A servo turns this part to lock a cargo lid and to pull it down on to its seal.

Datum: the servo's axis, and the flat underside of a steel keeper plate above.

- Servo: a 5.1 mm square on a shoulder 4.1 mm below the keeper; M3 thread in its end; 1.2 N m rated, 3 N m peak.
- Striker on the lid: axis 20 mm to the left of the servo's. It has a 6 mm neck above a 17 mm head, whose upper face lies 4.2 mm below the keeper when locked. It arrives up to 3 mm higher.
- The keeper's edge is 10 mm from the striker's axis. Over the servo's axis the keeper has an 8 mm slot, open aft, for the head of the servo's screw.
- Turned 110° clockwise from above, the part must let the striker leave upward and slightly aft.
- Seal force: 20 N. Pull on the locked lid: 200 N.
- A cord must be able to open it without power.
- Outdoors, rarely greased. 100 a year.

One flat cam can both catch and pull. It is a 33 mm disc, 4 mm thick, so it fits between the servo's shoulder and the keeper with 0.1 mm to spare. Its rim runs into the striker's neck over the head. A 21 mm wide notch passes the 17 mm head when the disc has turned 110°.

A 14° ramp ground under the rim draws the head down. With friction, 20 N at the rim, 16.5 mm from the axis, asks for less than 0.3 N m, well inside the servo's 1.2.

When someone pulls at the lid, the rim is pressed up against the keeper, which takes the pull. The disc also tries to tilt over the keeper's edge, so the servo's shoulder has to steady it with up to about 80 N; that is to be tested. The head bears on the rim about 4 mm beyond the keeper's edge on average: 200 N × 4 mm on a section 8 x 4 mm, the full thickness that the cord's counterbore leaves at that edge, gives 38 MPa.

Phosphor bronze slides on steel without seizing and does not rust. The outline is laser cut, with a 5.2 mm square hole and a lug with a 3 mm eye, 14 mm from the axis, for the cord. The lug turns 0.1 mm under the keeper, which leaves no room for a knot or a loop on top. So the eye has a counterbore from above, 6 mm wide and 3 mm deep. The cord's designer is asked for a stop crimped on the cord's end, at most 5 mm wide and 2.5 mm high, which lies sunk in it. The cord is threaded from above before the disc goes under the keeper.

The model, in build123d:

```python
"""Claw. A cam: the striker passes through its notch, and the ramp under its rim draws the lid on to the gasket. A cord opens it without power.
z = 0 is its underside, 4.1 below the keeper. It is drawn locked: the striker stands on +x, the robot's left, and +y points aft."""

import math
from build123d import *

CLAW_X = -20
CLAW_OPEN = 110
CORD_ARM = 14
CORD_SINK_D, CORD_SINK = 6, 3  # the eye's counterbore, in which the stop on the cord's end lies under the keeper
CLAW_R, CLAW_T, RAMP_Y, RAMP_ANGLE = 16.5, 4, 3, 14  # the ramp draws the lid down by up to 3
STRIKER_D = 17


def polar(r, angle):
    return r * math.cos(math.radians(angle)), r * math.sin(math.radians(angle))


def outline(*points, blend=fillet):
    """A closed outline; a third number is that corner's radius, or its chamfer."""
    with BuildSketch() as sketch:
        Polygon(*[p[:2] for p in points])
        for p in points:
            if len(p) > 2:
                blend(sketch.vertices().sort_by_distance((*p[:2], 0))[0], p[2])
    face = sketch.face()
    return face if face.normal_at().Z > 0 else -face


CORD_HOLE = polar(CORD_ARM, CLAW_OPEN / 2 - 90)

w = STRIKER_D / 2 + 2
with BuildPart() as claw:
    with BuildSketch():
        Circle(CLAW_R)
        with Locations(Rot(0, 0, CLAW_OPEN) * Pos(-CLAW_X, w)):
            SlotCenterToCenter(2 * w, 2 * w, rotation=90, mode=Mode.SUBTRACT)
        fillet([v for v in vertices() if abs(Vector(v).length - CLAW_R) < 0.01 and v.Y > 1], 1)
        with Locations(CORD_HOLE):
            Circle(5)
            Circle(1.5, mode=Mode.SUBTRACT)
        Rectangle(5.2, 5.2, mode=Mode.SUBTRACT)
    extrude(amount=CLAW_T)
    with BuildSketch(Plane.YZ):
        add(outline((RAMP_Y, 0), (RAMP_Y + CLAW_R, 0), (RAMP_Y + CLAW_R, CLAW_R * math.tan(math.radians(RAMP_ANGLE)))))
    extrude(amount=CLAW_R, both=True, mode=Mode.SUBTRACT)
    with Locations((*CORD_HOLE, CLAW_T)):
        Hole(CORD_SINK_D / 2, CORD_SINK)

result = claw.part
```
